This flat base joins the running gear of a small indoor robot to its upper level; 2,000 are needed a year, without a dedicated tool. From its centre, x forward, it meets M3 standoffs at (±27, ±27), caster screws of 2 mm at (±42, ±8), drive brackets with 2 mm screws at (±9.5, ±15.8) and 2 mm pegs at (±9.5, ±11), and a sensor stay with 2 mm screws at (35.5, ±8.5) and 2 mm pegs at (30, ±8.5), all pegs entering 1.7 mm; tyres 42 mm across and 19 wide, centred at y = ±34 with their axle 5 mm above its top face, pass down through its level. A hand over the front caster presses the front standoffs down with 64 N and pulls the rear ones up with 14 N, further M3 modules need places, and the whole must stay inside a 120 mm circle.

With no tool allowed, I laser-cut it from 2 mm acrylic, which also takes the full 1.7 mm of each peg. A 100 mm circle holds every fixing.

Two notches, 45 mm long, let the tyres through with 1 mm at their inner sides and 2.1 mm fore and aft at deck level. They leave a neck 47 mm wide. The rear standoffs' pull bends it most at the notches' inner corners: 14 x 49.5 / (47 x 2² / 6) = 22 MPa, against about 65 MPa at break. These corners therefore get a 3.5 mm radius, and the outer tips 1.5 mm.

Holes are 3.5 mm for M3 and 2.3 mm for the small screws. Each bracket's front peg has a round 2.1 mm hole. Its rear peg has a slot of 2.1 x 2.8 mm that points at the front one, so it sets the angle but takes up scatter in the pegs' distance. There are sixteen spare M3 holes; the eight nearest the rim stay open for modules once the robot is built.

The part in OpenSCAD (millimetres):

```openscad
// Lower deck.

$fn = 96;

FLAT_FROM = 2;
TYRE_W = 19;
HUB_FACE_T = 1.7;
HUB_RIM_W = 8.2;
HUB_BOSS_L = 8.5;
TRACK = 68;
HUB_MID = -HUB_FACE_T - HUB_RIM_W / 2;
HUB_Y = TRACK / 2 - HUB_MID;
GEARBOX_Y = HUB_Y - HUB_BOSS_L - FLAT_FROM;
DECK_D = 100;
DECK_T = 2;
M3_HOLE = 3.5;
M2_HOLE = 2.3;
PEG_HOLE = 2.1;
PEG_SLOT_L = 2.8;  // a bracket's rear peg stands in a slot that points at its front one and takes up the scatter of their distance
GRID_IN = 17;
GRID_MID = 27;
GRID_OUT = 37.5;
NOTCH_L = 45;
NOTCH_R = 1.5;
NOTCH_ROOT_R = 3.5;  // the inner corners lie between standoff and bracket, where the deck bends most
NOTCH_Y = (TRACK - TYRE_W) / 2 - 1;
EAR_PITCH = 19;
EAR_Y = 13.5;
FOOT_PEG_Y = 18.3;
CASTER_X = 42;
CASTER_PITCH = 16;
RANGER_T = 1.2;
RANGER_X = 44;
STAY_Y = 8.5;
STAY_BOSS_X = -7.3;
STAY_PEG_X = -12.8;
STAY_X = RANGER_X - RANGER_T;

function mirrored(x, y) = [for (sx = [1, -1], sy = [1, -1]) [sx * x, sy * y]];

// Places of a row, about its middle.
function row(count, pitch) = [for (k = [0 : count - 1]) (k - (count - 1) / 2) * pitch];

POSTS = mirrored(GRID_MID, GRID_MID);
CASTER_SCREWS = mirrored(CASTER_X, CASTER_PITCH / 2);
BRACKET_SCREWS = [for (y = row(2, 2 * (GEARBOX_Y - EAR_Y)), x = row(2, EAR_PITCH)) [x, y]];
BRACKET_REAR_PEGS = [for (y = row(2, 2 * (GEARBOX_Y - FOOT_PEG_Y))) [-EAR_PITCH / 2, y]];
BRACKET_FRONT_PEGS = [for (y = row(2, 2 * (GEARBOX_Y - FOOT_PEG_Y))) [EAR_PITCH / 2, y]];
STAY_SCREWS = [for (y = row(2, 2 * STAY_Y)) [STAY_X + STAY_BOSS_X, y]];
STAY_PEGS = [for (y = row(2, 2 * STAY_Y)) [STAY_X + STAY_PEG_X, y]];
LOWER_HOLES = [
    [M3_HOLE, concat(POSTS, mirrored(GRID_MID, GRID_OUT), mirrored(GRID_OUT, GRID_MID),
                     mirrored(GRID_OUT, GRID_IN), mirrored(GRID_MID, GRID_IN))],
    [M2_HOLE, concat(CASTER_SCREWS, BRACKET_SCREWS, STAY_SCREWS)],
    [PEG_HOLE, concat(BRACKET_FRONT_PEGS, STAY_PEGS)],
];

module notch() {
    offset(r = NOTCH_ROOT_R)
        offset(delta = -NOTCH_ROOT_R)
            square([NOTCH_L, DECK_D], center = true);
}

module plate() {
    // rounds the outer corners of the notches
    offset(r = NOTCH_R)
        offset(delta = -NOTCH_R)
            difference() {
                circle(d = DECK_D, $fn = 240);
                for (side = [1, -1])
                    translate([0, side * (NOTCH_Y + DECK_D / 2)])
                        notch();
            }
}

module peg_slot() {
    hull()
        for (x = row(2, PEG_SLOT_L - PEG_HOLE))
            translate([x, 0])
                circle(d = PEG_HOLE);
}

module deck() {
    linear_extrude(height = DECK_T)
        difference() {
            plate();
            for (holes = LOWER_HOLES, place = holes[1])
                translate(place)
                    circle(d = holes[0]);
            for (place = BRACKET_REAR_PEGS)
                translate(place)
                    peg_slot();
        }
}

deck();
```
